This housing joins a servo motor to its machine and carries the front bearing and a brake. Distances run rearward from the flange face; cross positions are from the shaft axis.

- Machine: four 11 mm holes on a 165 mm circle, spigot 130 j6 x 3.5 mm. M10 screws are driven from behind.
- Bearing 35 x 72 x 17 mm, from 4 to 21 mm; 1.81 kN radial. Its outer ring is clamped from behind by the brake's pilot, with about 8 kN.
- Brake: flange 124 mm across, landing at 28 mm, four M5 screws on a 112 mm circle; pilot in the bearing's 72 mm seat. Behind it, moving parts 100 mm across.
- Next housing at 77 mm: four lugs on the diagonals, 136 mm across, 5 mm high.
- Eight M5 tie screws at (±28.5, ±70.5) and (±70.5, ±28.5), heads sunk 12 mm; 7 mm sleeves round those at (28.5, 70.5) and (-28.5, -70.5) enter 8 mm.
- Peak torque 50 N m; flange run-out to shaft 0.1 mm.
- Body within 155 mm square; splashed water, with liquid sealant on the joint at 77 mm and on the tie screws' heads.
- 10,000 a year.

The part combines a flange, a bearing hub and a deep room for the brake, so at 10,000 a year I die cast it in A380 and machine the working faces. The body behind the flange has 0.6° of draft and the brake room 1.2°.

The flange is 11 mm thick. Fluted corners behind it let the M10 screws and their key in. The flange's corners are turned to 195 mm together with the spigot, and serve as the grip for the second set-up. Bearing seat, brake faces and rear register are then cut in one chucking, which holds the run-out.

The bearing seat is 71.97 mm, a light press, and ends at a 65 mm lip that takes the clamping force. Ribs tie the hub to the walls. The brake lands on four bosses only, because the hub's face lies 0.2 mm lower. The tie screws' long holes are cored from both ends and drilled through.

The model, in build123d:

```python
"""Front shield. z = 0 is the flange face and z points to the machine, so distances rearward are negative; the spacer ring is the next housing."""

import functools
import math
from build123d import *

RING_X = -77  # front shield to spacer ring
HALF = 77.5  # half the frame
NOTCH = 51  # axis to the walls of the corner reliefs
TIE_A, TIE_B = 28.5, 70.5  # eight tie screws, two on each side
TIE_HOLE = 5.5
TIE_SINK_D, TIE_SINK = 9, 12  # counterbores in the flange face
TIE_BOSS_R = 5
DOWEL_D = 7
DOWEL_HOLE = 8.5
DOWEL_CHAMFER = 0.3
WALL = 3.2
STOCK = 0.6  # left on faces that are machined
LEAD_IN = 0.5  # chamfer on bores, spigots and seats
CORE_R, ROOT_R = 2, 0.8  # corners of the cores, and roots of walls and ribs
RIB = 3
LUG_W = 12
FRONT_REGISTER, FRONT_LUG = 136, 5  # front shield on spacer ring
FLANGE_T = 11
FLANGE_CORNERS, FLANGE_EDGE_R = 195, 2.5
FLAT = 28  # half width of the flat in the middle of each side
FLANGE_SLOPE = 5  # degrees by which the flange's sides fall away from the flats
MOUNT_PCD, MOUNT_D, MOUNT_MOUTH_D = 165, 11, 13
SPIGOT_D, SPIGOT_H = 130, 3.5
DISH_D, DISH_DEPTH = 120, 7
NOSE_D, NOSE_DEPTH = 78, 1.5  # bearing boss in the dish
LIP_D = 65  # the housing shoulder of a 6207
BODY_STEP = 0.3  # flange stands above the body
TOP_FALL, SIDE_FALL = 3, 1  # facets between the flats and the reliefs
FLUTE_R = 11.5  # room for the mounting screws and their key
PANEL_W, PANEL_DEPTH, PANEL_R = 55, 0.7, 3  # sunk panels in the two sides at +x and -x
FRONT_DRAFT = 0.6
FRONT_HUB_D, FRONT_FLOOR = 82, 4
MOUNT_BOSS_R, MOUNT_POCKET = 9.2, 6  # seats for M10 with washers ISO 7092; the flange is cored out round them from behind
BRAKE_BOSS_R = 6  # at the root
HUB_RELIEF = 0.2  # the brake's flange lands on its four bosses only
TIE_LEAD, TIE_CHANNEL = 18, 46  # the tie screws' holes are cored by a short pin from the front and by a rib of the core from behind, and drilled through
CHANNEL_D, CHANNEL_W = 6.7, 4  # that rib at the joint: its round edge, and its web
FRONT_BEARING, FRONT_BEARING_X = (35, 72, 17, 46.9, 62.7), -4
FRONT_SEAT_R = (FRONT_BEARING[1] - 0.03) / 2
BRAKE_X = -28
BRAKE_FLANGE_D = 124
BRAKE_PCD = 112
BRAKE_THREAD = 11.5


def polar(radius, angle):
    return radius * math.cos(math.radians(angle)), radius * math.sin(math.radians(angle))


def quartered(x, y):
    return [(x, y), (-y, x), (-x, -y), (y, -x)]


def slope(angle):
    return math.tan(math.radians(angle))


TIES = quartered(TIE_A, TIE_B) + quartered(TIE_B, TIE_A)
DOWELS = [(TIE_A, TIE_B), (-TIE_A, -TIE_B)]
MOUNTS = quartered(*polar(MOUNT_PCD / 2, 45))
BRAKE_SCREWS = quartered(BRAKE_PCD / 2, 0)
TAP_DRILL = {3: 2.5, 4: 3.3, 5: 4.2, 8: 6.8}
PITCH = {3: 0.5, 4: 0.7, 5: 0.8, 8: 1.25}


def drilled_depth(d, thread):
    """Depth of a tap drill's hole at full diameter: two pitches past the thread."""
    return thread + 2 * PITCH[d]


def lathed(points):
    """The solid of revolution about z of a closed profile of (radius, z)."""
    with BuildPart() as turned:
        with BuildSketch(Plane.XZ):
            Polygon(*points, align=None)
        revolve(axis=Axis.Z)
    return turned.part


def extrude_drafted(sketch=None, amount=0.0, angle=0.0, mode=Mode.ADD):
    """Extrudes a sketch that lies square to z, with its sides drawn in by the angle."""
    prisms = extrude(sketch, amount=amount, dir=(0, 0, 1), mode=Mode.PRIVATE).solids()
    ends = prisms[0].faces().sort_by(Axis.Z)
    neutral = Plane((0, 0, ends[0 if amount > 0 else -1].center().Z), z_dir=(0, 0, amount))
    add([p.draft([f for f in p.faces() if abs(f.normal_at().Z) < 0.1], neutral, angle) for p in prisms], mode=mode)


def tapped_hole(d, thread):
    """A blind tapped hole from z = 0 down: thread at its major diameter, tap drill and its point."""
    core, depth = TAP_DRILL[d] / 2, drilled_depth(d, thread)
    return lathed([(0, 0), (d / 2, 0), (d / 2, -thread), (core, -thread), (core, -depth), (0, -depth - core * slope(31))])


def cored_lead(d, thread):
    """The die's pin that leads the tap drill, from z = 0 down."""
    mouth, depth = TAP_DRILL[d] / 2 - 0.15, min(thread, 3 * TAP_DRILL[d])
    return lathed([(0, 0), (mouth, 0), (mouth - depth * slope(2), -depth), (0, -depth)])


def dowel_hole(depth=DOWEL_HOLE):
    """The drilled seat of a spring sleeve, from z = 0 down."""
    return lathed([(0, 0), (DOWEL_D / 2 + DOWEL_CHAMFER, 0), (DOWEL_D / 2, -DOWEL_CHAMFER), (DOWEL_D / 2, -depth), (0, -depth)])


def corners(sketch):
    """The vertices at which an outline has a kink."""
    ends, found = [(e.position_at(t), e.tangent_at(t)) for e in sketch.edges() for t in (0, 1)], []
    for vertex in sketch.vertices():
        point = Vector(vertex)
        ways = [way for end, way in ends if (end - point).length < 1e-4]
        if ways[0].cross(ways[1]).length > 0.02:
            found.append(vertex)
    return found


def edges_at(part, z, inner=0, outer=FLANGE_CORNERS):
    """The edges that lie in the plane z, between two radii."""
    level = part.edges().filter_by(Plane.XY).filter_by_position(Axis.Z, z - 0.01, z + 0.01)
    return [e for e in level if inner < math.hypot((e @ 0.5).X, (e @ 0.5).Y) < outer]


def faceted_section(half, notch, flute_at, flute_r):
    """The front shield's body, outside or inside: flats, facets and fluted reliefs."""
    quarter = [(half, FLAT), (half - SIDE_FALL, notch), (flute_at, notch), (notch, flute_at), (notch, half - TOP_FALL), (FLAT, half)]
    right = [(x, -y) for x, y in quarter[::-1]] + quarter
    with BuildSketch() as section:
        Polygon(*right, *[(-x, -y) for x, y in right], align=None)
        with GridLocations(2 * flute_at, 2 * flute_at, 2, 2):
            Circle(flute_r, mode=Mode.SUBTRACT)
    return section.sketch


def fluted_inside():
    return faceted_section(HALF - WALL - 1, NOTCH - 1, MOUNTS[0][0] + 0.8, FLUTE_R + WALL + 2)


def core_section(room, z, radius, lug_r=None, pads=()):
    """The room inside a casting, less the tie screws' bosses, the pads under the centring lugs, and pads (x from, x to, lowest y) under the top wall."""
    with BuildSketch(Plane.XY.offset(z)) as section:
        add(room)
        with Locations(*TIES):
            Circle(TIE_BOSS_R, mode=Mode.SUBTRACT)
        if lug_r:
            with PolarLocations(lug_r + LUG_W / 2, 4, 45):
                Rectangle(LUG_W, LUG_W, mode=Mode.SUBTRACT)
        for left, right, low in pads:
            with Locations((left, low)):
                Rectangle(right - left, HALF - low, align=(Align.MIN, Align.MIN), mode=Mode.SUBTRACT)
        fillet(corners(section.sketch_local), radius)
    return section.sketch


def side_panels(z, length, floor, draft):
    """The sunk side panels as the die forms them: from the plane z over a signed length, opening out by the draft."""
    with BuildPart() as steel:
        with BuildSketch(Plane.XY.offset(z)):
            with GridLocations(2 * floor + 10, 0, 2, 1):
                Rectangle(10, PANEL_W)
        extrude_drafted(amount=length, angle=-draft)
        fillet(steel.edges().filter_by(Axis.X).filter_by_position(Axis.Z, z - 0.01, z + 0.01), PANEL_R)
    return steel.part


def tie_sink_core():
    """The stepped pin for a tie screw's head, with a short lead for the drill."""
    floor, lead = STOCK - TIE_SINK, TIE_HOLE / 2 - 0.3
    return lathed([(0, STOCK), (TIE_SINK_D / 2 - 0.2, STOCK), (TIE_SINK_D / 2 - STOCK, floor), (lead, floor), (lead - TIE_LEAD * slope(2), floor - TIE_LEAD),
                   (0, floor - TIE_LEAD)])


@functools.cache
def front_shield_casting():
    depth = -RING_X + STOCK - FLANGE_T
    with BuildPart() as shield:
        with BuildSketch(Plane.XY.offset(-FLANGE_T)) as flange:
            tip = (HALF + FLAT * slope(FLANGE_SLOPE)) / (1 + slope(FLANGE_SLOPE))
            Polygon(*[p for trio in zip(quartered(HALF, -FLAT), quartered(HALF, FLAT), quartered(tip, tip)) for p in trio], align=None)
            Circle(FLANGE_CORNERS / 2 + STOCK, mode=Mode.INTERSECT)
            fillet([v for v in corners(flange.sketch_local) if math.hypot(v.X, v.Y) > FLANGE_CORNERS / 2 - 1], FLANGE_EDGE_R)
        extrude_drafted(amount=FLANGE_T + STOCK, angle=1.5)
        with BuildSketch(Plane.XY.offset(-FLANGE_T)) as body:
            add(faceted_section(HALF - BODY_STEP, NOTCH - BODY_STEP, MOUNTS[0][0], FLUTE_R + BODY_STEP))
            fillet([v for v in corners(body.sketch_local) if min(abs(v.X), abs(v.Y)) > FLAT + 1], 1.5)
        extrude_drafted(amount=-depth, angle=FRONT_DRAFT)
        add(side_panels(-FLANGE_T - 1, -depth, HALF - BODY_STEP - PANEL_DEPTH, FRONT_DRAFT), mode=Mode.SUBTRACT)

        # the room for the brake
        room = core_section(fluted_inside(), RING_X - STOCK, CORE_R + 0.5)
        extrude_drafted(room, amount=-RING_X + STOCK - FRONT_FLOOR, angle=1.2, mode=Mode.SUBTRACT)
        with BuildSketch(Plane.XZ) as back:
            Polygon((0, 0), (DISH_D / 2 + 2.8, 0), (DISH_D / 2 + 2, -FLANGE_T), (0, -FLANGE_T), align=None)
            fillet(back.vertices().group_by(Axis.Y)[0].sort_by(Axis.X)[-1], 5)
        revolve(axis=Axis.Z)

        # hub, ribs and the bosses for the brake
        with BuildSketch(Plane.XY.offset(-FRONT_FLOOR)):
            for length, angle in ((HALF - WALL + 0.5, 0), (DISH_D / 2 - 4, 45)):
                with PolarLocations(0, 4, angle):
                    Rectangle(length, RIB + 1.4, align=(Align.MIN, Align.CENTER))
        extrude_drafted(amount=BRAKE_X + FRONT_FLOOR + 3, angle=2.2)
        with BuildSketch(Plane.XY.offset(-FRONT_FLOOR)):
            Circle(FRONT_HUB_D / 2 + 0.6)
            with Locations(*BRAKE_SCREWS):
                Circle(BRAKE_BOSS_R)
        extrude_drafted(amount=BRAKE_X + FRONT_FLOOR - STOCK, angle=2.2)

        # spigot, dish and bearing boss
        add(lathed([(DISH_D / 2 - 1, 0), (SPIGOT_D / 2 + STOCK + 0.3, 0), (SPIGOT_D / 2 + STOCK, SPIGOT_H + STOCK), (DISH_D / 2 - 1, SPIGOT_H + STOCK)]))
        with BuildSketch(Plane.XZ) as dish:
            Polygon((0, -NOSE_DEPTH + STOCK), (NOSE_D / 2, -NOSE_DEPTH + STOCK), (NOSE_D / 2 + 6, -DISH_DEPTH), (DISH_D / 2 - 1.2, -DISH_DEPTH),
                    (DISH_D / 2, SPIGOT_H + STOCK), (0, SPIGOT_H + STOCK), align=None)
            fillet(dish.vertices().group_by(Axis.Y)[0], 2.5)
        revolve(axis=Axis.Z, mode=Mode.SUBTRACT)

        # cored holes and pockets
        with Locations(*[Location((x, y, BRAKE_X - STOCK), (180, 0, 0)) for x, y in BRAKE_SCREWS]):
            add(cored_lead(5, drilled_depth(5, BRAKE_THREAD)), mode=Mode.SUBTRACT)
        add(lathed([(0, 0), (LIP_D / 2 - 0.4, 0), (LIP_D / 2 - STOCK, FRONT_BEARING_X - STOCK), (FRONT_SEAT_R - 1, FRONT_BEARING_X - STOCK),
                    (FRONT_SEAT_R - 0.2, BRAKE_X - STOCK), (0, BRAKE_X - STOCK)]), mode=Mode.SUBTRACT)
        with Locations(*[(x, y, -FLANGE_T) for x, y in MOUNTS]):
            add(lathed([(0, 0), (MOUNT_D / 2, 0), (MOUNT_D / 2 + 0.3, FLANGE_T - 0.7), (MOUNT_MOUTH_D / 2 + STOCK, FLANGE_T + STOCK), (0, FLANGE_T + STOCK)]), mode=Mode.SUBTRACT)
            add(lathed([(MOUNT_BOSS_R, 0), (FLUTE_R, 0), (FLUTE_R - 0.4, MOUNT_POCKET), (MOUNT_BOSS_R + 0.4, MOUNT_POCKET)]), mode=Mode.SUBTRACT)
        with Locations(*TIES):
            add(tie_sink_core(), mode=Mode.SUBTRACT)
        with BuildSketch(Plane.XY.offset(RING_X - STOCK)):
            with Locations(*[Location((x, y), math.degrees(math.atan2(y, x))) for x, y in TIES]):
                Circle(CHANNEL_D / 2)
                Rectangle(2 * TIE_BOSS_R, CHANNEL_W, align=(Align.MAX, Align.CENTER))
        extrude_drafted(amount=TIE_CHANNEL, angle=1, mode=Mode.SUBTRACT)
        for z in (-FRONT_FLOOR, MOUNT_POCKET - FLANGE_T):
            fillet(edges_at(shield.part, z), ROOT_R)
    return shield.part


FRONT_FACE = [(SPIGOT_D / 2 - LEAD_IN, SPIGOT_H), (SPIGOT_D / 2, SPIGOT_H - LEAD_IN), (SPIGOT_D / 2, 0), (FLANGE_CORNERS / 2 + 1, 0)]
FRONT_CORNERS = [(FLANGE_CORNERS / 2, 0), (FLANGE_CORNERS / 2, -FLANGE_T - 1)]  # turned with the spigot, as a true grip
FRONT_LIP = [(LIP_D / 2 + LEAD_IN, -NOSE_DEPTH), (LIP_D / 2, -NOSE_DEPTH - LEAD_IN), (LIP_D / 2, FRONT_BEARING_X - 1)]
FRONT_SOCKET = [(FRONT_REGISTER / 2 + LEAD_IN, RING_X), (FRONT_REGISTER / 2, RING_X + LEAD_IN), (FRONT_REGISTER / 2, RING_X + FRONT_LUG + 1),
                (FRONT_REGISTER / 2 - 3, RING_X + FRONT_LUG + 1)]
HUB_FACE_X = BRAKE_X + HUB_RELIEF
FRONT_SEAT = [(FRONT_SEAT_R + LEAD_IN, HUB_FACE_X), (FRONT_SEAT_R, HUB_FACE_X + LEAD_IN), (FRONT_SEAT_R, FRONT_BEARING_X), (LIP_D / 2 - 1, FRONT_BEARING_X)]
BRAKE_SEAT_R, HUB_RELIEF_R = BRAKE_FLANGE_D / 2 + 0.5, FRONT_HUB_D / 2 + 3

with BuildPart() as shield:
    add(front_shield_casting())
    add(lathed([(0, SPIGOT_H), *FRONT_FACE[:-1], *FRONT_CORNERS, (FLANGE_CORNERS, -FLANGE_T - 1), (FLANGE_CORNERS, SPIGOT_H + 2), (0, SPIGOT_H + 2)]), mode=Mode.SUBTRACT)
    add(lathed([(0, 0), (NOSE_D / 2 + 2, 0), (NOSE_D / 2 + 2, -NOSE_DEPTH), *FRONT_LIP, (0, FRONT_LIP[-1][1])]), mode=Mode.SUBTRACT)
    add(lathed([(0, RING_X - 2), (FLANGE_CORNERS / 2, RING_X - 2), (FLANGE_CORNERS / 2, RING_X), *FRONT_SOCKET, (0, FRONT_SOCKET[-1][1])]), mode=Mode.SUBTRACT)
    add(lathed([(0, BRAKE_X - 2), (BRAKE_SEAT_R, BRAKE_X - 2), (BRAKE_SEAT_R, BRAKE_X), (HUB_RELIEF_R, BRAKE_X), (HUB_RELIEF_R, HUB_FACE_X), *FRONT_SEAT,
                (0, FRONT_BEARING_X)]), mode=Mode.SUBTRACT)
    with Locations(*TIES):
        CounterBoreHole(TIE_HOLE / 2, TIE_SINK_D / 2, TIE_SINK)
    with Locations(*[Location((x, y, RING_X), (180, 0, 0)) for x, y in DOWELS]):
        add(dowel_hole(), mode=Mode.SUBTRACT)
    with Locations(*[Location((x, y, BRAKE_X), (180, 0, 0)) for x, y in BRAKE_SCREWS]):
        add(tapped_hole(5, BRAKE_THREAD), mode=Mode.SUBTRACT)

result = shield.part
```
